Behind a servomotor's brake, an encoder needs a fixed, centred ring to hold its body against turning. Take the brake's rear face as datum. The brake is 106 mm across, with its rim stepped down to 102 mm over the last 2.3 mm, and four M5 screws come through it on a 95 mm circle at 45 degrees, with their heads behind this ring. The encoder's body, 56 mm across, passes through the middle. It hangs in a thin spring ring 71 mm across, 5 mm behind the datum, which must flex 0.5 mm either way; its two ears take M3 screws 42 mm left and right of the axis. A plug socket's foot takes two more M3 screws at 45 mm radius, 104 and 120 degrees from the left ear over the top, seen from the motor's front. It runs at up to 120 °C; 2,000 a year.

The encoder's load is small, so what counts is position and a flat face. A plain ring of 6061-T6, turned from bar and then drilled and tapped, gives both.

A lip 2 mm deep, bored to 102.1 mm, fits over the brake's stepped rim and centres the ring. The outside follows the brake at 106 mm. The brake's own M5 screws pass 5.5 mm holes and clamp the ring with it, so it needs no screws of its own.

The body is 5 mm thick, which puts its rear face where the spring ring lies and makes the M3 threads 5 mm deep. The bore is 75 mm, 2 mm clear all round the 71 mm spring ring. So only the two ears rest on metal, and the rest can flex freely along the shaft.

The model, in CadQuery:

```python
"""Encoder carrier. z = 0 lies on the brake."""

import math
import cadquery as cq

BOLT_ANGLES = (45, 135, 225, 315)
EDGE = 0.5
BRAKE_D = 106
BRAKE_CIRCLE = 95
BRAKE_SCREW = (5, 45)
BRAKE_PLAY = 0.1
FOOT_CIRCLE = 90
FOOT_ANGLES = (104, 120)
CARRIER_T, CARRIER_PILOT_D, CARRIER_PILOT_H, CARRIER_BORE = 5, 102, 2, 75  # it centres on the rim of the brake, and only the ears of the torque ring lie on it
EAR_X = 42
EAR_SCREW = (3, 5)


def polar(r, degrees):
    return r * math.cos(math.radians(degrees)), r * math.sin(math.radians(degrees))


def diagonals(circle):
    return [polar(circle / 2, angle) for angle in BOLT_ANGLES]


def foot_spots():
    return [polar(FOOT_CIRCLE / 2, angle) for angle in FOOT_ANGLES]


bore, rim, pilot, lip = CARRIER_BORE / 2, BRAKE_D / 2, (CARRIER_PILOT_D + BRAKE_PLAY) / 2, -CARRIER_PILOT_H
carrier = (
    cq.Workplane("XZ")
    .polyline([(bore, EDGE), (bore + EDGE, 0), (pilot, 0), (pilot, lip + EDGE), (pilot + EDGE, lip), (rim - EDGE, lip), (rim, lip + EDGE),
               (rim, CARRIER_T - EDGE), (rim - EDGE, CARRIER_T), (bore + EDGE, CARRIER_T), (bore, CARRIER_T - EDGE)])
    .close()
    .revolve(360, (0, 0), (0, 1))
    .faces(">Z").workplane(origin=(0, 0, 0))
    .pushPoints(diagonals(BRAKE_CIRCLE))
    .hole(BRAKE_SCREW[0] + 0.5)
    .faces(">Z").workplane(origin=(0, 0, 0))
    .pushPoints([(EAR_X, 0), (-EAR_X, 0), *foot_spots()])
    .hole(EAR_SCREW[0])
)

result = carrier
```
